This half of a toy robot's upper arm takes the push of two water cylinders, 24 N each: half of the first one's, which the other half shares, and all of the second one's. From the shoulder axis on the arm's mid-plane (x rearward, y to the elbow, z toward the other half, which meets it at z 4), a 6 mm snap pin needs material from z −13 to −8.2, beside a cheek at −13.3. The elbow pin's 7.1 mm spigot enters at y 122 from z −4 to 4, and the forearm's root turns beside it from z −4.3 outward. One cylinder hangs by a 4.6 mm trunnion at (−33.5, 58), from z −6.3 to −10. The other's rod pushes at (0, 48), z −23.5; its journal tapers from 7.3 mm at z −17 to 7 mm at z 0, where a lug 2.4 mm wide, standing 1.4 mm proud, must lock behind the arm but pass at 105° from x. Screws join the halves at (−10.5, 47) and (10, 59), pegs at (11, 6), (8.5, 76) and (2, 101), and a tube hanger is screwed on at (15.8, 124) and (14.5, 88), z −4. Yearly need: 50,000.

The two ends want different depths. At the shoulder the shell reaches z −13 to fill the space beside the cheek and hold the pin. Above the trunnion bracket it is only 8 mm deep, to z −4, so the forearm's root can lie beside the head. It is a half shell in ABS, injection moulded and parted at the seam, with 1.7 mm walls and ribs across and along it. The ribs are 1 mm at their roots, 60% of the wall, for at 1.5 mm they would sink. The pegs need sockets only 2.8 mm deep, but below those their bosses would be solid and 4.4 mm thick, so the sockets run on, with 0.5° of draft, to 1.7 mm from the outer face. Of the three pockets in that face, the foremost follows the arm's front edge, from x −16.4 at y 15 to −14.9 at y 31, and the rearmost ends at x 15, which leaves about 2 mm at either edge. Ended at x −14 and 14.4, they would leave the front edge solid up to 4.4 mm and the rear edge up to 2.8 mm.

The lower rod pushes outside the arm, which would twist a short bearing. A boss 17 mm long, from z −17 to 0, takes it: 24 × 23.5 / 17 = 33 N at its mouth and 9 N at its back. A keyway 3.1 mm wide lets the lug through at 105°; turned away from there, the lug locks behind the boss, and no screw is needed.

The bracket for the trunnion reaches out in front as a hollow nose, cored from the cylinder's side. The same side of the mould must shape the arm's front wall above the nose, from z −6.7 to 4, and with the draft of the arm's other walls that wall would lean 0.7° the wrong way: an undercut of 0.13 mm over 10.7 mm. So there its outer face leans 0.7° the other way, in one slope from the seam to the nose's floor, for a step at z −6.7 would catch again. The two joining screws sit in wells at the outer face, where a screwdriver reaches them.

CAD program (CadQuery, mm):

```python
"""Upper arm right. Deep at the shoulder and slim above its bracket, so that the forearm's root lies beside its head."""

import math
import cadquery as cq

WALL = 1.7
RIB = 1.2
RIB_ROOT = 1  # 60% of the wall, against sink marks
DRAFT = 0.7
PLAY = 0.2
LEAD_IN = 0.3
CENTRE = (0, 0)
PEG_D, PEG_LENGTH, PEG_BOSS_D = 2.2, 2.5, 4.4
PILOT_D, PILOT_DRAFT, CLEAR_D, HEAD_ROOM_D = 1.9, 0.55, 2.6, 5.3
BOSS_D, WELL_D, SEAT = 4.8, 7.6, 2
UPPER_ARM = 122
TRUNNION_D = 4.6
TEE_D = 7
LIFT_Y = 23.5
LIFT_TEE = (0, 48)
LIFT_BOSS = 6.5
BAYONET_W = 2.4
BAYONET_OUT = 1.4
BAYONET_WAY = 105
SHOULDER_PIN_Y = 18
PIN_D = 6
PIN_GRIP = 10
UPPER_SEAM = 4
UPPER_FAR = -4
UPPER_BASE = -13
UPPER_OUTLINE = [(0, 0, 17), (117.5, 48, -100), (-18, 95, 40), (15.5, 124, 5), (0, UPPER_ARM, 11.5), (-10.5, 107, -4), (44, 40, 60), (-3, 10, 16)]
UPPER_STEP, HOOD_FOOT, HOOD_TOP = 54.5, 41, 68
BRACKET, BRACKET_R, BRACKET_IN, BRACKET_FAR = (-33.5, 58), 8.3, 6.7, -17
UPPER_SCREWS = [(-10.5, 47), (10, 59)]
UPPER_PEGS = [(11, 6), (8.5, 76), (2, 101)]
HANGER_SCREWS = [(15.8, 124), (14.5, 88)]
ELBOW_SPIGOT_D = 7


# A face is a list of its bends, anticlockwise: (centre, radius, angle of the first normal, turn).


def polar(radius, angle, centre=(0, 0)):
    return centre[0] + radius * math.cos(math.radians(angle)), centre[1] + radius * math.sin(math.radians(angle))


def mitred(corner, start, turn, by):
    """A sharp corner's place once both its sides have moved inward."""
    return polar(-by / math.cos(math.radians(turn / 2)), start + turn / 2, corner)


def outline(*corners):
    """A face through corners (x, y), or (x, y, radius) where one is rounded."""
    radii = [c[2] if len(c) > 2 else 0 for c in corners]
    bends = belt(*(c[:2] for c in corners))
    return [(mitred(corner, start, turn, r), r, start, turn) for (corner, _, start, turn), r in zip(bends, radii)]


def belt(*wheels):
    """A face wrapped anticlockwise round circles (x, y, radius); a negative radius is hollow, none is a corner."""
    wheels, normals = [(*w, 0)[:3] for w in wheels], []
    for (xa, ya, ra), (xb, yb, rb) in zip(wheels, wheels[1:] + wheels[:1]):
        way = math.atan2(yb - ya, xb - xa)
        normals.append(math.degrees(way - math.acos((ra - rb) / math.hypot(xb - xa, yb - ya))))
    return [
        ((x, y), r, normals[k - 1], (normals[k] - normals[k - 1]) % 360 - 360 * (r < 0))
        for k, (x, y, r) in enumerate(wheels)
    ]


def joined(face, z):
    """The wire at height z of a face's arcs and the straight lines between them."""
    if len(face) == 1:
        centre, radius = face[0][:2]
        return cq.Wire.makeCircle(radius, cq.Vector(*centre, z), cq.Vector(0, 0, 1))
    arcs = [
        [cq.Vector(*polar(radius, t, centre), z) for t in (start, start + turn / 2, start + turn)]
        for centre, radius, start, turn in face
    ]
    edges = []
    for (start, middle, end), after in zip(arcs, arcs[1:] + arcs[:1]):
        if (end - start).Length > 1e-6:
            edges.append(cq.Edge.makeThreePointArc(start, middle, end))
        if (after[0] - end).Length > 1e-6:
            edges.append(cq.Edge.makeLine(end, after[0]))
    return cq.Wire.assembleEdges(edges)


def disc(d, at=(0, 0)):
    return [(at, d / 2, 0, 360)]


def rect(x0, x1, y0, y1, radius=0):
    return outline((x0, y0, radius), (x1, y0, radius), (x1, y1, radius), (x0, y1, radius))


def strip(a, b, width):
    """A rib's plan from a to b."""
    (xa, ya), (xb, yb) = a, b
    half = width / 2 / math.hypot(xb - xa, yb - ya)
    sx, sy = (yb - ya) * half, (xa - xb) * half
    return outline((xa + sx, ya + sy), (xb + sx, yb + sy), (xb - sx, yb - sy), (xa - sx, ya - sy))


def inset(face, by):
    return [
        (centre, radius - by, start, turn) if radius else (mitred(centre, start, turn, by), 0, start, turn)
        for centre, radius, start, turn in face
    ]


def prism(face, z0, z1, draft=DRAFT, bevel=0):
    """The face, laid at z0 and drawn to z1 with draft; its far edge may be bevelled."""
    height, slope = abs(z1 - z0), math.tan(math.radians(draft))
    rings = [joined(face, z0)]
    if bevel:
        straight = height - bevel * math.cos(math.radians(draft))
        rings.append(joined(inset(face, slope * straight), z0 + toward(z0, z1) * straight))
    rings.append(joined(inset(face, slope * height + bevel), z1))
    return cq.Workplane(obj=cq.Solid.makeLoft(rings, True))


def drawn(faces, z0, z1, within=None, **form):
    """Drafted extrusions of the faces, kept within a solid if one is given."""
    solids = [prism(face, z0, z1, **form) for face in faces]
    return solids if within is None else [s.intersect(within) for s in solids]


def pad(part, faces, z0, z1, **form):
    """Adds drafted extrusions to the part, from z0 to z1."""
    for solid in drawn(faces, z0, z1, **form):
        part = part.union(solid)
    return part


def pocket(part, faces, z0, z1, **form):
    """Cuts drafted pockets, with their mouths at z0 and their floors at z1."""
    for solid in drawn(faces, z0, z1, **form):
        part = part.cut(solid)
    return part


def seats(part, d, places, z0, z1, draft=DRAFT):
    """Cuts round seats with a lead-in at their mouths."""
    way, slope = toward(z0, z1), math.tan(math.radians(draft))
    hole = (
        cq.Workplane("XZ")
        .polyline([
            (0, z0),
            (d / 2 + LEAD_IN, z0),
            (d / 2 - slope * LEAD_IN, z0 + way * LEAD_IN),
            (d / 2 - slope * abs(z1 - z0), z1),
            (0, z1),
        ])
        .close()
        .revolve(360, (0, 0, 0), (0, 1, 0))
    )
    for x, y in places:
        part = part.cut(hole.translate((x, y, 0)))
    return part


def toward(a, b):
    return 1 if b > a else -1


def hollow(part, face, rim, top, wall=WALL):
    """Cores a half shell of that outline from its rim."""
    return pocket(part, [inset(face, wall)], rim, top - toward(rim, top) * wall)


def screw_wells(part, places, rim, top, within=None):
    """Counterbored wells that reach from a shell's outer face to its rim."""
    way = toward(rim, top)
    part = pad(part, [disc(WELL_D + abs(top - rim) / 40, at) for at in places], top - way * RIB, rim, within=within)
    part = pocket(part, [disc(HEAD_ROOM_D + abs(top - rim) / 40, at) for at in places], top + way, rim + way * SEAT)
    return pocket(part, [disc(CLEAR_D, at) for at in places], rim + way * SEAT, rim, draft=0)


def pilots(part, places, mouth, floor):
    return pocket(part, [disc(PILOT_D, at) for at in places], mouth, floor, draft=PILOT_DRAFT)


def pegs(part, places, rim, top):
    """Sockets for the locating pegs of a shell's other half."""
    way = toward(rim, top)
    part = pad(part, [disc(PEG_BOSS_D, at) for at in places], top - way * RIB, rim)
    part = seats(part, PEG_D, places, rim, rim + way * (PEG_LENGTH + 0.3), draft=0)
    return pocket(part, [disc(PEG_D, at) for at in places], rim, top - way * WALL, draft=0.5)  # runs on, so that the boss is not solid


def leaning_arm():
    """The arm's outline with its draft reversed, for the front wall that is shaped from the seam's side."""
    return prism(inset(belt(*UPPER_OUTLINE), -0.3), BRACKET_FAR, UPPER_SEAM)


def before_arm(rim, top):
    """The room in front of the arm, in which its brackets are cored."""
    return prism(rect(-50, 0, 40, 75), rim, top).cut(leaning_arm())


def shoulder_boss(part, top):
    way = toward(0, top)
    part = pad(part, [disc(PIN_D + 3.6)], top - way * RIB, way * (SHOULDER_PIN_Y - PIN_GRIP + PLAY))
    return seats(part, PIN_D + 0.3, [CENTRE], top, 0)


def bracket_seat(part, top):
    way = toward(0, top)
    part = pad(part, [disc(TRUNNION_D + 3.4, BRACKET)], top - way * RIB, way * BRACKET_IN)
    part = seats(part, TRUNNION_D + 0.3, [BRACKET], way * BRACKET_IN, top - way * WALL)
    return pocket(part, [disc(10, BRACKET)], top, top - way * 0.5, draft=0)


def below(y):
    return prism(rect(-40, 40, -40, y), UPPER_SEAM, BRACKET_FAR)


def facet(wall):
    return (
        cq.Workplane("XZ")
        .polyline([(-50, 10), (-50, BRACKET_FAR + wall), (6, BRACKET_FAR + wall), (22, UPPER_BASE + 1 + wall), (22, 10)])
        .close()
        .extrude(-100)
    )


def block(wall):
    return prism(inset(hood, wall), UPPER_SEAM, BRACKET_FAR + wall, bevel=0 if wall else 1.2).intersect(facet(wall))


face, elbow = belt(*UPPER_OUTLINE), (0, UPPER_ARM)
hood = outline((-40, UPPER_STEP), (-3, UPPER_STEP), (-3, HOOD_FOOT), (40, HOOD_FOOT), (40, HOOD_TOP - 4), (4, HOOD_TOP), (-40, HOOD_TOP))
nose = belt((*BRACKET, BRACKET_R), (-21, 47.5), (-14, UPPER_STEP + 0.3), (-6, UPPER_STEP + 0.3), (-6, 67.7))
keyway = polar(TEE_D / 2 + BAYONET_OUT + 0.4, BAYONET_WAY, LIFT_TEE)
lift_boss = belt((*LIFT_TEE, TEE_D / 2 + WALL), (*polar(TEE_D / 2, BAYONET_WAY, LIFT_TEE), 3.8))
skin = prism(face, UPPER_SEAM, UPPER_FAR, bevel=1.2).union(
    prism(face, UPPER_SEAM, UPPER_BASE, bevel=1.2).intersect(below(UPPER_STEP + 4.5))
)

part = pad(skin, [face], UPPER_SEAM, BRACKET_FAR, within=block(0))
part = pad(part, [nose], -BRACKET_IN, BRACKET_FAR, bevel=1.2)
part = pad(part, [nose], -BRACKET_IN, UPPER_SEAM, draft=0, within=leaning_arm())  # the arm's front wall above the nose, without an undercut
part = pad(part, [lift_boss], UPPER_BASE + 1, LIFT_BOSS - LIFT_Y)
part = hollow(part, face, UPPER_SEAM, UPPER_FAR)
part = pocket(part, [inset(face, WALL)], UPPER_SEAM, UPPER_BASE + WALL, within=below(UPPER_STEP + 4.5 - WALL))
part = pocket(part, [inset(face, WALL)], UPPER_SEAM, BRACKET_FAR, within=block(WALL))
part = pocket(part, [inset(nose, WALL)], -BRACKET_IN, BRACKET_FAR + WALL, within=before_arm(-BRACKET_IN, BRACKET_FAR))
part = pad(part, [strip(a, b, RIB_ROOT) for a, b in (((-19, 27), (19, 27)), ((0, 4), (0, 54)), ((-17, 12), (0, 27)), ((17, 14), (0, 27)))], UPPER_BASE + RIB, UPPER_SEAM - 4, within=skin)
part = pad(part, [strip(a, b, RIB_ROOT) for a, b in (((-12, 92), (23, 92)), ((-8, 110), (23, 110)), ((9, 92), (20, 110)), ((-13, 68), (2, 92)))], UPPER_FAR + RIB, UPPER_SEAM - 1, within=skin)
part = pad(part, [rect(-20, 20, 13.3, 32.8)], UPPER_BASE + RIB, UPPER_BASE + 5 + WALL, within=skin)
part = pocket(part, [outline((-16.4, 15, 1), (-5, 15, 1), (-5, 31, 1), (-14.9, 31, 1)), rect(-3, 5, 15, 31, 1), rect(7, 15, 15, 31, 1)], UPPER_BASE, UPPER_BASE + 5)
part = shoulder_boss(part, UPPER_BASE)
part = bracket_seat(part, BRACKET_FAR)
part = pad(part, [inset(lift_boss, 0.1)], BRACKET_FAR + RIB, 0)
part = seats(part, TEE_D + 0.55, [LIFT_TEE], LIFT_BOSS - LIFT_Y, 0, draft=0.55)
part = pocket(part, [strip(LIFT_TEE, keyway, BAYONET_W + 0.7)], LIFT_BOSS - LIFT_Y, 0, draft=0.55)  # the lug passes it only while the cylinder's other end is free
part = screw_wells(part, UPPER_SCREWS[:1], UPPER_SEAM, UPPER_BASE)
part = screw_wells(part, UPPER_SCREWS[1:], UPPER_SEAM, BRACKET_FAR, within=block(0))
part = pegs(part, UPPER_PEGS[:1], UPPER_SEAM, UPPER_BASE)
part = pegs(part, UPPER_PEGS[1:], UPPER_SEAM, UPPER_FAR)
part = pad(part, [disc(BOSS_D, at) for at in HANGER_SCREWS], UPPER_FAR + RIB, UPPER_SEAM - 1)
part = pilots(part, HANGER_SCREWS, UPPER_FAR, UPPER_SEAM)
part = pad(part, [disc(ELBOW_SPIGOT_D + 3.6, elbow)], UPPER_FAR + RIB, UPPER_SEAM)
part = seats(part, ELBOW_SPIGOT_D + 0.25, [elbow], UPPER_FAR, UPPER_SEAM)

result = part
```
